This is the back, sides and lid of the cover over a robot's moving head; a separate curved front, 1 thick, is welded to it.

Datum: x from the head's middle, y forward from the frame's rear face, z up from the bench.

- Frame: 115.4 wide, M4 threads in both sides at y 14.5, z 405 and 495.
- Front: 118 wide, z 388 to 678, outer radius 179, its middle at y 64.
- The head runs along a beam whose top is at z 484 and front at y −7, with screw heads on it out to y −4.6. A cable gland on the beam's top reaches forward to y −66.7.
- Inside: a 60 mm motor that gets warm, back to y −62.8, z 565 to 620; a bracket up to z 674.
- A cable gland, 33.6 across, rises through the lid at (−36, −22). The cover must lift off over it.
- Side toward +x: M12 hose union at y −42, z 652.
- 400 a year, painted.

Only hands and a light hose load it, so 1 mm DC01 sheet is enough. One blank is laser-cut, and lid and sides are folded from the back.

It is 118 mm wide outside, so 0.3 mm stays free on each side of the frame for folds and paint. Four side screws hold it.

Below z 486 the back is missing and the sides step forward to y −4. The cover therefore passes 2 mm over the beam and 3 mm in front of it, 0.6 mm clear of the screw heads there. The sides' lower edge rises from 381 to 388 to meet the front's.

Fourteen slots, 2 x 56 mm, in the back let the motor's heat out. They start beside its upper half and end above it. The lid's 40 mm hole leaves 3 mm round the gland, so the cover lifts off without unthreading the cable.

The lid's front follows the curve of the welded front, 0.2 mm short of it. Paint comes after welding.

CAD program (CadQuery, mm):

```python
"""Head cover."""

import math
import cadquery as cq

CLEAR = {2.5: 2.9, 3: 3.4, 4: 4.5, 5: 5.5, 6: 6.6, 8: 9}


def row(count, pitch, middle=0):
    return [middle + (k - (count - 1) / 2) * pitch for k in range(count)]


def both(v):
    return (-v, v)


HEAD_W, HEAD_TOP, HEAD_BACK, HEAD_SIDE, HEAD_BOW, HEAD_T = 118, 678, -64, 54, 10, 1
HEAD_NOTCH = (-4, 486)  # where the cover steps over the beam
HEAD_SKIRT = (381, 388, 20, 30)  # lower edge at the back and in front, and the slope between
HEAD_R = ((HEAD_W / 2) ** 2 + HEAD_BOW ** 2) / (2 * HEAD_BOW)
HEAD_GAP = 0.2  # between folded edges
VENTS, VENT_PITCH, VENT_W, VENT_L, VENT_Z = 14, 4.2, 2, 56, 620
HEAD_GLAND, GLAND_ROOM, HOSE_PORT, HOSE_PORT_D = (-36, -22), 40, (-42, 652), 12.2
HEAD_SCREWS = [(14.5, z) for z in (495, 405)]  # in each side

EDGE_BREAK, SCREW_HOLE_RIM = 0.2, 25  # on outlines and openings; shorter rims lie under screw heads


def brushed(sheet, t, in_seam=lambda edge: False):
    """A sheet that is too long or too thin for the tumbler, with its free cut edges broken: they are brushed at the bench, which is no step of the machines."""
    cut, broad = [], []
    for face in sheet.faces().vals():
        rim_length = sum(edge.Length() for edge in face.Edges())
        (cut if 2 * face.Area() < t * rim_length else broad).append(face)
    cut_edges = [edge for face in cut for edge in face.Edges()]
    rims = [wire for face in broad for wire in face.Wires() if wire.Length() > SCREW_HOLE_RIM]
    edges = [
        edge
        for wire in rims
        for edge in wire.Edges()
        if any(edge.isSame(other) for other in cut_edges) and not in_seam(edge)
    ]
    return sheet.newObject(edges).chamfer(EDGE_BREAK)


HEAD_BEND = 2 * HEAD_T  # outer radius of the cover's folds
HEAD_EDGE = HEAD_SIDE - HEAD_T  # where the sides meet the front

half, root = HEAD_W / 2, HEAD_BACK + HEAD_BEND
fold_x = half - HEAD_BEND  # where the back meets the side folds
lid_x = fold_x - HEAD_T  # half the length of the top fold
fold_z = HEAD_TOP - HEAD_BEND  # where the back meets the top fold
corner_z = fold_z - HEAD_T  # upper end of the side folds


def head_back():
    return (
        cq.Workplane("XZ", origin=(0, HEAD_BACK, 0))
        .polyline([
            (-fold_x, HEAD_NOTCH[1]), (fold_x, HEAD_NOTCH[1]), (fold_x, corner_z), (lid_x, corner_z),
            (lid_x, fold_z), (-lid_x, fold_z), (-lid_x, corner_z), (-fold_x, corner_z),
        ])
        .close()
        .pushPoints([(x, VENT_Z) for x in row(VENTS, VENT_PITCH)])
        .rect(VENT_W, VENT_L)
        .extrude(-HEAD_T)
    )


def head_side(side, port):
    top = HEAD_TOP - HEAD_T - HEAD_GAP
    low, high, slope_from, slope_to = HEAD_SKIRT
    y, z = HEAD_NOTCH
    outline = (
        cq.Workplane("YZ", origin=(side * half, 0, 0))
        .moveTo(root, z)
        .lineTo(y - 1, z)
        .tangentArcPoint((y, z - 1), relative=False)
        .lineTo(y, low + 2)
        .tangentArcPoint((y + 2, low), relative=False)
        .lineTo(slope_from, low)
        .lineTo(slope_to, high)
        .lineTo(HEAD_EDGE, high)
        .lineTo(HEAD_EDGE, top)
        .lineTo(root + HEAD_T, top)
        .lineTo(root + HEAD_T, corner_z)
        .lineTo(root, corner_z)
        .close()
        .pushPoints(HEAD_SCREWS)
        .circle(CLEAR[4] / 2)
    )
    if port:
        outline = outline.pushPoints([HOSE_PORT]).circle(HOSE_PORT_D / 2)
    return outline.extrude(-side * HEAD_T)


def head_lid():
    radius = HEAD_R - HEAD_T - HEAD_GAP
    middle = HEAD_SIDE + HEAD_BOW - HEAD_R
    front = middle + math.sqrt(radius ** 2 - half ** 2)
    return (
        cq.Workplane("XY", origin=(0, 0, HEAD_TOP))
        .moveTo(-lid_x, root)
        .lineTo(lid_x, root)
        .lineTo(lid_x, root + HEAD_T)
        .lineTo(half, root + HEAD_T)
        .lineTo(half, front)
        .threePointArc((0, middle + radius), (-half, front))
        .lineTo(-half, root + HEAD_T)
        .lineTo(-lid_x, root + HEAD_T)
        .close()
        .pushPoints([HEAD_GLAND])
        .circle(GLAND_ROOM / 2)
        .extrude(-HEAD_T)
    )


def fold_corner(plane, centre, towards):
    """The section of one fold of the head cover."""
    def at(r, u, v):
        return (centre[0] + towards[0] * r * u, centre[1] + towards[1] * r * v)

    d = math.sqrt(0.5)
    return (
        plane.moveTo(*at(HEAD_BEND, 1, 0))
        .threePointArc(at(HEAD_BEND, d, d), at(HEAD_BEND, 0, 1))
        .lineTo(*at(HEAD_T, 0, 1))
        .threePointArc(at(HEAD_T, d, d), at(HEAD_T, 1, 0))
        .close()
    )


cover = head_back()
for side in both(1):
    fold = fold_corner(cq.Workplane("XY", origin=(0, 0, HEAD_NOTCH[1])), (side * fold_x, root), (side, -1))
    cover = cover.union(fold.extrude(corner_z - HEAD_NOTCH[1]))
    cover = cover.union(head_side(side, port=side > 0))
top_fold = fold_corner(cq.Workplane("YZ", origin=(-lid_x, 0, 0)), (root, fold_z), (-1, 1))
cover = cover.union(top_fold.extrude(2 * lid_x))
cover = cover.union(head_lid())


def under_lid(edge):
    centre = edge.Center()
    return abs(centre.x) < half - HEAD_T / 2 and math.isclose(centre.z, HEAD_TOP - HEAD_T - HEAD_GAP)


result = brushed(cover, HEAD_T, under_lid)
```
